In a prosthetic elbow this hub joins the reduction gear's cup to the fixed side arm, through the joint's main bearing. Peak torque is 14 N m, in both directions. Datum: the cup's mounting face, z positive towards the side arm.

- **Gear cup**, at z = 0 and below: 3 mm floor, 11 mm centring hole, six 3.5 mm holes on a 17 mm circle.
- **Main bearing's inner ring:** 25 mm bore, from z = 2.5 to 10.5. A loose spacer ring follows to z = 13.
- **Side arm:** inner face at z = 13, 4 mm thick, six countersunk M3 clearance holes on the same circle and in line with the cup's.
- **Motor shaft's end bearing:** 9 mm outside, from z = -2 to 2.
- **Ring magnet:** 30 mm bore, 2 mm thick, beside the cup's face.

The joint is greased and closed. We build one a year.

Everything here shares one axis, so the hub is turned from stainless bar, with the bearing seats cut true to each other. A 25 mm journal carries the main bearing against a 30 mm shoulder, and the shoulder's rim also seats the magnet.

The journal ends at z = 12.7, 0.3 mm short of the side arm. The screws therefore always clamp the spacer and bearing ring, never the hub's own end.

Cup and arm have their holes in line, so six M3 threads run right through and take screws from both ends. At 14 N m each place passes 14 / (6 × 0.0085) = 275 N. The threads leave 2.5 mm of steel to the journal's surface.

The cup's holes are 0.5 mm wider than its screws, so friction must carry the 275 N, or the cup shifts at each reversal. Its screws are therefore class 12.9, tightened to 2 N m. Each then presses with about 2 / (0.2 × 0.003) = 3300 N, which holds 0.15 × 3300 = 500 N on dry steel. Cup and hub must be degreased where they meet, and the joint's grease kept off those faces.

A 10.98 mm spigot centres the cup. Inside it, an 8.99 mm seat holds the shaft bearing by a light press.

The part in build123d (millimetres):

```python
"""Output hub. Here z points away from the side arm, and the cup's mounting face is at z = -17.5."""

import math
from build123d import *

DOWN = (Align.CENTER, Align.CENTER, Align.MAX)
CLAMP_GAP = 0.3  # a spindle ends this far short of the piece that clamps its bearing's inner ring


def circle_of(pcd, count, start=0):
    """Points evenly spaced on a bolt circle."""
    return [polar(pcd / 2, start + 360 * k / count) for k in range(count)]


def polar(r, angle):
    return (r * math.cos(math.radians(angle)), r * math.sin(math.radians(angle)))


def half_section(outer, inner=None):
    """Half section of a turned piece. Both profiles are (diameter, z), from the same end."""
    inner = inner or [(0, outer[0][1]), (0, outer[-1][1])]
    with BuildSketch(Plane.XZ) as sketch:
        with BuildLine():
            Polyline(*[(d / 2, z) for d, z in [*outer, *inner[::-1]]], close=True)
        make_face()
    return sketch.sketch


def drill(places, d, depth, sink=0.0, bore=None):
    """Holes that run down -z of each place, with a countersink of that diameter or a counterbore (diameter, depth)."""
    with Locations(*places):
        Cylinder(d / 2, depth, align=DOWN, mode=Mode.SUBTRACT)
        if sink:
            Cone(d / 2, sink / 2, (sink - d) / 2, align=DOWN, mode=Mode.SUBTRACT)
        if bore:
            Cylinder(bore[0] / 2, bore[1], align=DOWN, mode=Mode.SUBTRACT)


def on_top(points, z):
    return [Pos(x, y, z) for x, y in points]


PILOT_BEARING = (4, 9, 4)
PILOT_SEAT = PILOT_BEARING[1] - 0.01
EAR_IN = 30.5
HUB_BOLTS = circle_of(17, 6, 30)
FLEX_Z = -17.5
HUB_END = CLAMP_GAP - EAR_IN
OUTPUT_HUB_OUT = [(24, HUB_END), (25, HUB_END + 0.5), (25, -20), (30, -20), (30, FLEX_Z), (10.98, FLEX_Z), (10.98, -15.8), (10.4, -15.5)]
OUTPUT_HUB_IN = [(7.5, HUB_END), (7.5, -19.5), (PILOT_SEAT, -19.5), (PILOT_SEAT, -15.5)]

with BuildPart() as hub:
    revolve(half_section(OUTPUT_HUB_OUT, OUTPUT_HUB_IN), Axis.Z)
    drill(on_top(HUB_BOLTS, FLEX_Z), 3, 14)

result = hub.part
```
